This bar carries a padded roller that the user pushes with the calves. It is held at one end only and doesn't turn; the roller turns on it.

Distances are along the bar from the roller's middle. Toward the support, two 8 mm steel link plates sit on the bar with saddles of 20 mm radius, at 299.7 to 307.7 and 366.3 to 374.3. The roller's two nylon end pieces have 40.6 mm bores, which reach 233 on both sides. On the support side a collar with a 40.2 mm bore stops the roller at 233.5. On the free side a washer does so, held by an M10 screw into a 12 mm thick nut of 33.6 mm diameter that is fixed inside the bar, flush with its end.

The load is 400 N, possibly with one leg only, 150 mm beyond the middle toward the free end. Sweat and cleaners reach it. 300 a year.

The bores and saddles call for a 40 mm outside diameter, and the nut for a bore of about 34. Round S235 tube of 40 × 3 mm gives both from stock, and welds easily to links, collar and nut.

The worst section is at the inner link. There, 400 N × 450 mm = 180 Nm, and the tube's section modulus of 3,000 mm³ makes that 60 MPa, against a yield of 235. A solid bar would add weight to a moving part for nothing.

The tube is sawn square to 609.5 mm. The free end lies at 233.5, so the washer clamps on the bar and leaves the roller 0.5 mm of play on that side. The other end passes the outer link by 1.7 mm, which leaves an edge to weld to.

Powder coat goes on after welding, and the 0.6 mm of play in the end pieces has room for it.

The model, in OpenSCAD:

```openscad
// Roller bar. z = 0 is its support end, 376 mm from the roller's middle, and z runs toward the free end.

$fn = 96;

WALL = 3;
ARM_X = -337;
ROLLER_HALF = 230;
BAR_D = 40;
BAR_X = ARM_X - 39;
DISH_WALL = 3;
BAR_END = ROLLER_HALF + DISH_WALL + 0.5;

linear_extrude(height = BAR_END - BAR_X)
    difference() {
        circle(d = BAR_D);
        circle(r = BAR_D / 2 - WALL);
    }
```
